We need a panel that holds the three cable inlets of a ride machine, 40 a year. It stands on a cast shelf behind a round sheet guard. Take the shelf's top as datum, and the panel's front plane, which lies 44 mm inside the guard.

- Shelf: two M8 tapped holes, 120 mm apart, 34 mm behind the front plane.
- Guard window: from 105 to 285 mm above the shelf, about 220 mm wide.
- Two power inlets: body 107 × 34 mm, flange 140 × 43 mm, four M4 screws at 130 × 32 mm. They carry 400 V; the shelf is earthed.
- One data inlet: body 24 mm, flange 36 mm square, four M4 screws on a 40 mm circle.

All flanges must lie within the window, and inlets are exchanged from outside. Crews push and pull heavy plugs by hand. Some blown rain gets in.

Plugs are pushed by hand against a plate that is held only at its foot, so I take 5 mm S235, laser cut and bent once into an L. At 40 a year that needs no tool of its own. The upright is 156 mm wide and 282 mm high, and the 50 mm foot takes the two M8 screws in 9 mm holes.

The power inlets sit at 136 and 203 mm and the data inlet at 258 mm. Their flanges then span 114.5 to 276 mm, inside the window. Openings are 1 mm larger than the power bodies and 0.5 mm larger than the data body.

The M4 holes are tapped in the plate. Its 5 mm gives seven turns of thread, so nobody has to hold nuts behind it. The bend has a 6 mm inside radius. Powder coating keeps off the rain, but it also insulates: coated all over, the panel would have no sure earth although it holds 400 V inlets. So before coating, the M4 threads are plugged and a 20 mm circle is masked round each 9 mm hole on top of the foot. The M8 screws' heads then sit on bare steel and earth the panel through the shelf's threads; grease keeps these seats from rusting.

The model, in build123d:

```python
"""Connector panel."""

from collections import namedtuple
from build123d import *

SUB = Mode.SUBTRACT
FORWARD = Rot(0, 90, 0) * Rot(0, 0, 90)
Holes = namedtuple("Holes", "places d depth kind", defaults=["drill"])  # mouths; kind: drill, tap, fine (tapped at the fine pitch) or ream


def circle_of(count, pcd, start=0.0):
    return [Rot(0, 0, start + k * 360 / count) * Pos(pcd / 2, 0) for k in range(count)]


def on(frame, places, z=0.0):
    """The places in that frame, each lifted by z along its own axis."""
    return [frame * place * Pos(0, 0, z) for place in places]


PITCH = {3: 0.5, 4: 0.7, 5: 0.8, 6: 1, 8: 1.25, 10: 1.5, 12: 1.75, 16: 2, 20: 2.5, 30: 2}
FINE_PITCH = {10: 1, 16: 1.5, 24: 1.5}
CLEAR = {3: 3.4, 4: 4.5, 5: 5.5, 6: 6.6, 8: 9, 10: 11, 12: 13.5, 16: 17.5, 20: 22}
PANEL_W = 156
PANEL_H = 282
PANEL_FOOT = 50
PANEL_T = 5
PANEL_BEND = 6
PANEL_SCREWS = [Pos(-34, y) for y in (-60, 60)]  # their heads earth the panel, on seats 20 wide that are masked from the coating
*POWER_INLETS, DATA_INLET = (Pos(0, 0, z) * FORWARD for z in (136, 203, 258))
INLET_W, INLET_H, DATA_INLET_D = 107, 34, 24  # bulkhead housing size 24B; M23 flange socket
INLET_SCREWS, DATA_SCREWS = [Pos(x, y) for x in (-65, 65) for y in (-16, 16)], circle_of(4, 40, 45)


def outline(points):
    """A polygon; a third number rounds that corner."""
    with BuildSketch() as sketch:
        corners = [p[:2] for p in points]
        clockwise = sum(a[0] * b[1] - b[0] * a[1] for a, b in zip(corners, corners[1:] + corners[:1])) < 0
        Polygon(*(corners[::-1] if clockwise else corners), align=None)
        for x, y, radius in (p for p in points if len(p) > 2):
            fillet(sketch.vertices().sort_by_distance((x, y, 0))[0], radius)
    return sketch.face()


def disc(d):
    return Face(Wire.make_circle(d / 2))


def oblong(w, h, r=0):
    return outline([(x * w / 2, y * h / 2, r)[:3 if r else 2] for x, y in ((-1, -1), (1, -1), (1, 1), (-1, 1))])


def prism(face, z0, z1):
    return Solid.extrude(Pos(0, 0, z0) * face, (0, 0, z1 - z0))


def rod(d, z0, z1):
    return prism(disc(d), z0, z1)


def revolved(points):
    """A solid about Z from its half section (radius, z)."""
    return Solid.revolve(Plane.XZ * outline(points), 360, Axis.Z)


def pitch_of(holes):
    return {"tap": PITCH, "fine": FINE_PITCH}.get(holes.kind, {}).get(holes.d, 0)


def tap_drill(holes):
    """Diameter and depth that are drilled for these holes."""
    return holes.d - pitch_of(holes) - 0.3 * (holes.kind == "ream"), holes.depth + 3 * pitch_of(holes)


def drilled(table):
    """The rooms of a table of holes, with their drill points."""
    rooms = []
    for holes in table:
        d, depth = tap_drill(holes)
        thread = [(d / 2, -holes.depth), (holes.d / 2, -holes.depth)][{"ream": 1, "drill": 2}.get(holes.kind, 0):]
        room = revolved([(0, -depth - 0.3 * d), (d / 2, -depth), *thread, (holes.d / 2, 0.5), (0, 0.5)])
        rooms += [place * room for place in holes.places]
    return rooms


PANEL_HOLES = [Holes([at for inlet in POWER_INLETS for at in on(inlet, INLET_SCREWS)] + on(DATA_INLET, DATA_SCREWS), 4, PANEL_T + 2, "tap")]

with BuildPart() as part:
    extrude(Plane.XZ * outline([(-PANEL_FOOT, 0), (0, 0, PANEL_BEND + PANEL_T), (0, PANEL_H), (-PANEL_T, PANEL_H), (-PANEL_T, PANEL_T, PANEL_BEND), (-PANEL_FOOT, PANEL_T)]), PANEL_W / 2, both=True)
    add([at * rod(CLEAR[8], -1, PANEL_T + 1) for at in PANEL_SCREWS], mode=SUB)
    add([*(at * prism(oblong(INLET_W + 1, INLET_H + 1, 2), -PANEL_T - 1, 1) for at in POWER_INLETS), DATA_INLET * rod(DATA_INLET_D + 0.5, -PANEL_T - 1, 1)], mode=SUB)
    add(drilled(PANEL_HOLES), mode=SUB)

result = part.part
```
